The robot's right forearm is a 4 mm steel bracket that runs level from the elbow to the back of the touchscreen. I need the outer half of its skin. Zero is the elbow's middle, in the bracket's mid-plane. The screen's back is 355 mm ahead at elbow height and leans 11 degrees, its top towards the elbow; its cable opening reaches from 31 below to 39 above. Bracket holes of 4.5 mm are 110 ahead and 27 up, and 255 ahead and 23 down. An inner half closes against yours at the mid-plane, and screws may show only on that side. The upper arm, 72 mm across, comes in from above, with a 44 mm wide bracket inside. A trim ring, 38 by 58 mm across, is bonded on the elbow's outer face. It carries no load but visitors' hands. Painted; 40 a year.

This is a sculpted, painted shell needed 40 times, with bosses inside, so it is sintered in PA12 with a 2.5 mm wall and no tool.

The elbow is a barrel 84 mm across, a little more than the upper arm, so the arm's skin ends on it cleanly, and a 58 mm opening lets the bracket in. From there the forearm slims, then flares at the wrist to about 105 mm high, which hides the screen's cable opening. The end is cut parallel to the screen's back with a 1.5 mm gap, so the two never rub.

Two 11 mm bosses stand on the bracket's face at its holes. They have 2.3 mm pilots for thread-forming screws driven from the inner half, which leaves this side plain. The edge stays 0.25 mm off the mid-plane, so the bosses seat before the halves meet. A 1 mm deep groove centres the trim ring.

CAD program (CadQuery, mm):

```python
"""Right forearm outer cover. About the elbow's middle; the wrist flares against the screen's back."""

import math
import cadquery as cq

SHOULDER_Y, SHOULDER_Z = 88, 1215
UPPER_ARM = 232
SCREEN_Y, SCREEN_Z, SCREEN_LEAN = -310, 1020, 11
PRINT_WALL = 2.5
SEAM_GAP = 0.5
BEZEL_WALL = 3.3
BACK_WALL = 3.5
ELBOW_R = 42
ELBOW_HALF = 41
ELBOW_RING = (19, 29)
FOREARM_SLANT = 40
FOREARM_SCREWS = [(-110, 27), (-255, -23)]
FOREARM_ROWS = [(-372, 48, 54, 4), (-345, 46, 52, 4), (-315, 35, 39, 3), (-285, 29, 33, 2.4), (-220, 32, 37, 2.3), (-110, 36, 42, 2.3), (-50, 35, 39, 2.3), (0, 33, 35, 2.3)]  # y, half width, half height, fullness
DISPLAY_SIZE = (520, 34, 335)
CARRIER_T = 8
CARRIER_Y = BEZEL_WALL + DISPLAY_SIZE[1]
HOUSING_D = CARRIER_Y + CARRIER_T + BACK_WALL
WRIST_GAP = 1.5
BRACKET_T = 4
PILOT = 2.3  # for 2.9 mm thread-forming screws


def eased(rows, x):
    """The rows' values at x, on curves that never overshoot them."""
    k = max(0, min(len(rows) - 2, sum(r[0] <= x for r in rows) - 1))
    step = rows[k + 1][0] - rows[k][0]
    t, values = (x - rows[k][0]) / step, []
    for c in range(1, len(rows[0])):
        rates = [(rows[j + 1][c] - rows[j][c]) / (rows[j + 1][0] - rows[j][0]) for j in (max(k - 1, 0), k, min(k + 1, len(rows) - 2))]
        p, q = (2 * a * b / (a + b) if a * b > 0 else 0 for a, b in zip(rates, rates[1:]))
        values.append((1 + 2 * t) * (1 - t) ** 2 * rows[k][c] + t * t * (3 - 2 * t) * rows[k + 1][c] + step * t * (1 - t) * ((1 - t) * p - t * q))
    return values


def steps(a, b, count):
    return tuple(a + (b - a) * k / count for k in range(count + 1))


def oval(turn, n):
    """A point of the unit oval of fullness n: 2 is a circle, 6 nearly a square."""
    c, s = math.cos(turn), math.sin(turn)
    r = (abs(c) ** n + abs(s) ** n) ** (-1 / n)
    return r * c, r * s


def oval_section(y, half, low, high, n):
    points = [oval(math.pi * (k / 16 - 0.44), n) for k in range(32)]
    edge = cq.Edge.makeSpline(
        [cq.Vector(half * c, y, (low + high) / 2 + (high - low) / 2 * s) for c, s in points],
        periodic=True,
        parameters=list(range(33)),
    )
    return cq.Wire.assembleEdges([edge])


def forearm_body(depth):
    sections = []
    for y in steps(FOREARM_ROWS[0][0], 0, 24):
        wide, high, n = eased(FOREARM_ROWS, y)
        wall = depth * math.hypot(1, eased(FOREARM_ROWS, y + 1)[1] - high)
        sections.append(oval_section(y, wide - wall, wall - high, high - wall, n))
    return (
        cq.Workplane("XY")
        .cylinder(2 * (ELBOW_HALF - depth), ELBOW_R - depth)
        .edges("%CIRCLE")
        .fillet(6 - depth)
        .rotate((0, 0, 0), (0, 1, 0), 90)
        .union(cq.Workplane(obj=cq.Solid.makeLoft(sections)))
    )


# bosses that stand on the bracket
bosses = cq.Workplane("YZ", origin=(BRACKET_T / 2, 0, 0)).pushPoints(FOREARM_SCREWS).circle(11 / 2).extrude(50)
room = forearm_body(PRINT_WALL).cut(bosses)

# x across the screen's face, y into it, z up it
screen = (
    cq.Workplane("XY")
    .box(200, 50 + HOUSING_D + WRIST_GAP, 400, centered=(True, False, True))
    .translate((0, -50, 0))
    .rotate((0, 0, 0), (1, 0, 0), -SCREEN_LEAN)
    .translate((0, SCREEN_Y - SHOULDER_Y, SCREEN_Z - (SHOULDER_Z - UPPER_ARM)))
)
side = (
    cq.Workplane("XY")
    .box(60 - SEAM_GAP / 2, 460, 140, centered=(False, False, True))
    .translate((SEAM_GAP / 2, -400, 0))
)
cover = forearm_body(0).cut(screen).cut(room).intersect(side)

# the upper arm's bracket comes in here
cover = cover.cut(cq.Workplane("XY", origin=(0, 0, 20)).circle(58 / 2).extrude(40))
cover = cover.cut(cq.Workplane("YZ").pushPoints(FOREARM_SCREWS).circle(PILOT / 2).extrude(15))

# seat of the elbow ring
seat = (
    cq.Workplane("YZ")
    .workplane(offset=ELBOW_HALF - 1)
    .circle(ELBOW_RING[1] + 0.2)
    .circle(ELBOW_RING[0] - 0.2)
    .extrude(2)
)
cover = cover.cut(seat)

# as it lies in the sintering chamber
result = cover.mirror("YZ").rotate((0, 0, 0), (1, 0, 0), FOREARM_SLANT)
```
